The front legs of a walking toy each consist of a hub and three curved feet, which a child pushes on without tools. Distances along the axle are from the toy's middle plane.

- Axle: 2.0 mm, stepped to 1.8 mm from 17.5 to its end at 21.0, with a knurl 1.95 mm over its crests on the stepped part.
- The body's flank, against which the leg runs, is at 10.5.
- Feet: three at 120 degrees, lying between 18.6 and 24.0. Each heel is 3.7 mm thick and begins 7.2 mm from the axle. The foot's toe is 69 degrees round from its heel and treads 13 mm from the axle. The joint may use the heel out to 11.3 mm, and the foot will be moulded to match it.
- The shell's side reaches out to 18.2.
- Design every leg for 28.5 N at its toe, which also tips the heel.
- See-through, like the rest of the toy.
- 200,000 a year.

Feet that a child pushes on, and that then carry 28.5 N, need a joint that locks across the direction of pushing. Each spoke ends in an arrowhead: a 1.4 mm neck and square barbs 2.2 mm across. The foot slides on along the axle's direction, and the barbs take the pull when the toe's load tips the heel. I estimate slight yielding at the barbs' corners at full load, which is to be tested.

The spokes are 3.3 mm thick and 5 mm wide. Bending is worst at their outer end, with the toe straight below the axle: 28.5 x 6.7 / 9.1 = 21 MPa.

A sleeve runs inward to 0.3 mm from the flank, so the leg can't drift in and touch the shell. The bore is 1.85 mm where the knurl bites, and wider further in. Its solid floor meets the axle's end, so the hub is simply pressed until it stops.

Clear ABS fills from a gate on the boss, and everything draws along the axle in a two-plate mould.

The part in FreeCAD (millimetres):

```python
"""Front hub."""

import math
import FreeCAD as App
import Part
from FreeCAD import Vector

BOSS_DRAFT = 0.6
LEAD_IN = 0.3
LAND = 2.9  # a seat that grips is parallel for this long; the rest of it has draft
AXLE_D, AXLE_LENGTH = 2, 42
AXLE_END_D, AXLE_END_LENGTH, AXLE_STEP = 1.8, 3.5, 0.2  # the ends are stepped down, so that their knurls pass the gear and the bearings
KNURL_PLAY = 0.05
FRONT_FLANK = 10.5
TRACK = 48
LEG_WIDTH = 5.4
LEGS = 3
LEG_Z = TRACK / 2 - LEG_WIDTH
HUB_D, HUB_SLEEVE_D, HUB_FLOAT, SPOKE_THICK = 5.7, 4.4, 0.3, 3.3
HEEL = 7.2
TONGUE_NECK, TONGUE_HEAD, TONGUE_TIP, TONGUE_HEIGHT = 1.4, 2.2, 0.9, 4.4
TONGUE_BARB = 8.9
TONGUE_SHOULDER = 9.2
TONGUE_END = 11.1
TONGUE_FLARE = 0.2


def peg(at, d, tip, root, draft=BOSS_DRAFT):
    """A round boss or core along Z: d across at its tip, thicker toward its root."""
    base, direction = Vector(*at, tip), Vector(0, 0, root - tip)
    length = abs(root - tip)
    if draft:
        return Part.makeCone(d / 2, d / 2 + length * math.tan(math.radians(draft)), length, base, direction)
    return Part.makeCylinder(d / 2, length, base, direction)


def rounded_polygon(corners):
    """A closed wire through (point, radius) corners; a radius of 0 leaves the corner sharp."""
    starts, ends, arcs = [], [], []
    for i, (p, r) in enumerate(corners):
        if not r:
            starts.append(p)
            ends.append(p)
            arcs.append(None)
            continue
        u = (corners[i - 1][0] - p).normalize()
        v = (corners[(i + 1) % len(corners)][0] - p).normalize()
        half = u.getAngle(v) / 2
        start = p + u * (r / math.tan(half))
        end = p + v * (r / math.tan(half))
        middle = p + (u + v).normalize() * (r / math.sin(half) - r)
        starts.append(start)
        ends.append(end)
        arcs.append(Part.Arc(start, middle, end).toShape())
    edges = []
    for i, arc in enumerate(arcs):
        if arc:
            edges.append(arc)
        edges.append(Part.LineSegment(ends[i], starts[(i + 1) % len(corners)]).toShape())
    return Part.Wire(edges)


def tongue(z, grow=0.0):
    """The outline at height z of the arrowhead on a spoke along +X; grown, the pocket for it in a foot."""
    neck, head, tip = [width / 2 + grow for width in (TONGUE_NECK, TONGUE_HEAD, TONGUE_TIP)]
    flank = [(HEEL - 0.5, neck + TONGUE_FLARE, 0), (HEEL + 0.05, neck + TONGUE_FLARE, 0), (HEEL + 3 * TONGUE_FLARE, neck, 0),
             (TONGUE_BARB - grow, neck, 0.1), (TONGUE_BARB - grow, head, 0.1), (TONGUE_SHOULDER + grow / 5, head, 0.1),
             (TONGUE_END + grow, tip - grow / 3, 0)]
    return rounded_polygon([(Vector(x, -y, z), r) for x, y, r in flank] + [(Vector(x, y, z), r) for x, y, r in flank[::-1]])


def hub(flank):
    """Z = 0 is the inner face of the spokes; the sleeve reaches in to the body's flank, and the axle's end stops on the bore's floor."""
    end, floor = flank + HUB_FLOAT - LEG_Z, AXLE_LENGTH / 2 - LEG_Z
    step = floor - AXLE_END_LENGTH + AXLE_STEP

    sections = ((0, 0), (LAND, 0), (TONGUE_HEIGHT - LEAD_IN, -0.015), (TONGUE_HEIGHT, -0.15))
    arrowhead = Part.makeLoft([tongue(z, grow) for z, grow in sections], True, True)

    # the wedge tapers along Y, so it is stood up along Z
    length, half, height = HEEL - 0.03, SPOKE_THICK / 2, LEG_WIDTH - 0.4
    inset = height * math.tan(math.radians(BOSS_DRAFT))
    spoke = Part.makeWedge(0, 0, -half, -half + inset, 0, length, height, half, half - inset, length - inset)
    spoke = spoke.rotated(Vector(0, 0, 0), Vector(1, 0, 0), 90)

    boss = peg((0, 0), HUB_D - 0.1, LEG_WIDTH, 0)
    boss = boss.makeFillet(0.4, [e for e in boss.Edges if e.BoundBox.ZMin > LEG_WIDTH - 0.01])

    legs = [shape.rotated(Vector(0, 0, 0), Vector(0, 0, 1), i * 360 / LEGS) for shape in (spoke, arrowhead) for i in range(LEGS)]
    part = boss.multiFuse(legs + [peg((0, 0), HUB_SLEEVE_D - 0.1, end, 0)]).removeSplitter()

    for core in (
        peg((0, 0), AXLE_END_D + KNURL_PLAY, floor, step, 0),
        peg((0, 0), AXLE_END_D + KNURL_PLAY, step + AXLE_STEP, step, math.degrees(math.atan(0.5))),
        peg((0, 0), AXLE_D + KNURL_PLAY, step, end),
        peg((0, 0), AXLE_D, end + 0.6, end, 30),
    ):
        part = part.cut(core)
    return part.removeSplitter()


result = hub(FRONT_FLANK)
Part.show(result)
```
